Design the piece that joins a servo motor to its gear case and closes the oil room. Take the piece's own front face, 0.5 mm of gasket behind the gear case, and the motor axis as datum. The joint is 99 mm wide and runs from 52 mm above to 75.5 mm below the axis, round an opening 73 mm wide from +38 to -67.5 mm; six M6 screws sit at 42.5 mm to each side and heights 44, -11 and -65 mm, with 5 mm dowels at (42.5, 16) and (-42.5, -38). A 57.5 mm gear, 36 mm below the axis, reaches 4 mm past the face and its shaft 8 mm. From behind comes a 145 mm square motor flange with four M8 bolts on a 124 mm square and a nose 52 mm across, reaching 19 mm in, with an O-ring. The motor weighs 10.4 kg and overhangs. The yearly need is 3,000.

Two bolt patterns and one register set this shape. The nose reaches 19 mm in and must stop short of the gear, which stands 4 mm past the joint. A thickness of 28.5 mm leaves 5.5 mm between them.

Cast iron is sand cast without a core, because every hollow opens to the front or the back. A boss matches the gear case, and a 145 mm square plate, 15.5 mm thick, takes the M8 threads. The pocket for the gear is 16 mm deep, which leaves a 12.5 mm floor for the 52 mm register. A 60 degree lead-in takes the O-ring into the register without cutting it.

The M6 screws go in from the motor side. Their counterbores are 8.5 mm deep, so the 6 mm heads lie below the flange face. Two dowel holes keep the register in line with the gears. The side recesses, small lugs and corner marks are left as cast or drilled detail.

The model, in build123d:

```python
"""Adapter.

The model's z = 0 is its own front face, with z toward the motor and y up. The stations below
(CASE_JOINT, PLATE_FRONT, POCKET_FLOOR and the like) count from the gear case's output flange face, 75 mm ahead of it.
"""

from math import radians, tan
from build123d import *

CASE_JOINT = 74.5
GASKET = 0.5
ADAPTER_FRONT = CASE_JOINT + GASKET
PLATE_FRONT, ADAPTER_BACK = 88, 103.5
DOWEL_PLAY = 0.02
SEAM_EDGE = 0.8
DRAFT, POCKET_DRAFT = 1.2, 3
CLEARANCE = {3: 3.4, 4: 4.5, 6: 6.6, 8: 9}
JOINT = (99, 52, -75.5)  # the boss's width, top and bottom at the joint
BODY_CORNER = 4
ROOM = (73, 38, -67.5)
ROOM_CORNER = 8
JOINT_X = 42.5
CASE_SCREWS = [(side * JOINT_X, y) for side in (-1, 1) for y in (44, -11, -65)]
DOWELS, DOWEL_D, DOWEL_L = [(JOINT_X, 16), (-JOINT_X, -38)], 5, 14
FLANGE, FLANGE_CORNER, FLANGE_EDGE, BOSS_FILLET = 145, 4, 1.5, 2
BOLT_SQUARE = 124
BOLTS = [(a * BOLT_SQUARE / 2, b * BOLT_SQUARE / 2) for a in (-1, 1) for b in (-1, 1)]
MARKS, MARK_D, MARK_DEPTH = [(a * 67, b * 67) for a in (-1, 1) for b in (-1, 1)], 5, 1
LUG_X, LUG_W, LUG_H, LUG_FRONT, LUG_FILLET = 30, 9, 4, 83, 1.5
NOTCH_Y, NOTCH_X, NOTCH_INNER, NOTCH_SLOPE, NOTCH_FLOOR = -12.5, 62, 40, 40, 94.5
REGISTER_D, POCKET_FLOOR, CASE_SCREW_SEAT, COUNTERBORE_D = 52, 91, 95, 11
REGISTER_LEAD_IN, REGISTER_LEAD_ANGLE = 0.8, 60  # takes the nose's O-ring in: width, included angle
HANGING = (Align.CENTER, Align.CENTER, Align.MAX)


def panel(size, corner, z, grow=0):
    """A rounded rectangle (width, top, bottom) at z, grown all round."""
    width, top, bottom = size
    with BuildSketch(Plane.XY.offset(z)) as sketch:
        with Locations((0, (top + bottom) / 2)):
            RectangleRounded(width + 2 * grow, top - bottom + 2 * grow, corner + grow)
    return sketch.sketch


def facing_front(x, y, z):
    return Location((x, y, z), (180, 0, 0))


def edges_at(part, z):
    return part.edges().filter_by(lambda e: abs(e.bounding_box().min.Z - z) + abs(e.bounding_box().max.Z - z) < 0.01)


ADAPTER_T = ADAPTER_BACK - ADAPTER_FRONT


def adapter_casting(seam=0):
    """The adapter as cast, from its front joint face; seam breaks the plate's rear edge."""
    plate, square = PLATE_FRONT - ADAPTER_FRONT, (FLANGE, FLANGE / 2, -FLANGE / 2)
    run = FLANGE / 2 + 1 - NOTCH_X
    rise = NOTCH_INNER / 2 + run * tan(radians(NOTCH_SLOPE))
    with BuildPart() as casting:
        extrude(panel(square, FLANGE_CORNER, ADAPTER_T), plate - ADAPTER_T, taper=DRAFT)
        fillet(edges_at(casting, plate), FLANGE_EDGE)
        if seam:
            chamfer(edges_at(casting, ADAPTER_T), seam)
        with BuildSketch(Plane.XY.offset(NOTCH_FLOOR - ADAPTER_FRONT)) as notches:
            with Locations((0, NOTCH_Y)):
                for side in (-1, 1):
                    Polygon(*[(side * x, side * y) for x, y in ((NOTCH_X, NOTCH_INNER / 2), (NOTCH_X, -NOTCH_INNER / 2), (NOTCH_X + run, -rise), (NOTCH_X + run, rise))], align=None)
            fillet(notches.vertices().filter_by(lambda v: abs(v.X) < NOTCH_X + 1), 2)
        extrude(amount=PLATE_FRONT - NOTCH_FLOOR - 1, taper=-POCKET_DRAFT, mode=Mode.SUBTRACT)
        fillet(edges_at(casting, NOTCH_FLOOR - ADAPTER_FRONT).filter_by(lambda e: abs(e.center().X) < FLANGE / 2 - 1), 1.2)
        add(adapter_boss())
        lug_spots = [Location((side * LUG_X, JOINT[1], plate + 1)) for side in (-1, 1)] + [Location((side * JOINT[0] / 2, NOTCH_Y, plate + 1), 90) for side in (-1, 1)]
        with Locations(*lug_spots):
            add(adapter_lug())
        add(adapter_pocket(), mode=Mode.SUBTRACT)
    return casting.part


def adapter_boss():
    """The boss that meets the gear case, with its cove; its belly runs on under the plate."""
    plate = PLATE_FRONT - ADAPTER_FRONT
    with BuildPart() as boss:
        extrude(panel(JOINT, BODY_CORNER + 1, 0), ADAPTER_T, taper=-DRAFT)
        extrude(panel(JOINT, BODY_CORNER + 1, plate, 2 * BOSS_FILLET), 1)
        fillet(edges_at(boss, plate).filter_by(lambda e: abs(e.center().X) < JOINT[0] / 2 + 1 and JOINT[2] - 1 < e.center().Y < JOINT[1] + 1), BOSS_FILLET)
        split(bisect_by=Plane((0, 2 - FLANGE / 2, plate), z_dir=(0, 1, 0.1)))
        extrude(panel(JOINT, BODY_CORNER + 1, 0), ADAPTER_T, taper=-DRAFT)
    return boss.part


def adapter_lug():
    with BuildPart() as lug:
        with BuildSketch():
            RectangleRounded(LUG_W, 2 * LUG_H, 1.5)
        extrude(amount=LUG_FRONT - PLATE_FRONT - 1, taper=2)
        fillet(lug.edges().group_by(Axis.Z)[0], 1)
        Box(2 * LUG_W, 4 * LUG_H, 1, align=HANGING)
        fillet(edges_at(lug, -1).filter_by(lambda e: abs(e.center().X) < LUG_W * 0.6 and abs(e.center().Y) < LUG_H * 1.2), LUG_FILLET)
    return lug.part


def adapter_pocket(past=0):
    floor = POCKET_FLOOR - ADAPTER_FRONT
    with BuildPart() as pocket:
        extrude(panel(ROOM, ROOM_CORNER, -past, past * tan(radians(2))), floor + past, taper=2)
        fillet(edges_at(pocket, floor), 3)
    return pocket.part


with BuildPart() as adapter:
    add(adapter_casting(SEAM_EDGE))
    with Locations((0, 0, ADAPTER_T)):
        CounterSinkHole(REGISTER_D / 2, REGISTER_D / 2 + REGISTER_LEAD_IN, counter_sink_angle=REGISTER_LEAD_ANGLE)
        with Locations(*CASE_SCREWS):
            CounterBoreHole(CLEARANCE[6] / 2, COUNTERBORE_D / 2, ADAPTER_BACK - CASE_SCREW_SEAT)
        with Locations(*BOLTS):
            Hole(8 / 2)
    with Locations(*[facing_front(x, y, 0) for x, y in DOWELS]):
        Hole((DOWEL_D + DOWEL_PLAY) / 2, DOWEL_L / 2 + 1)
    with Locations(*[facing_front(x, y, PLATE_FRONT - ADAPTER_FRONT) for x, y in MARKS]):
        Hole(MARK_D / 2, MARK_DEPTH)

result = adapter.part
```
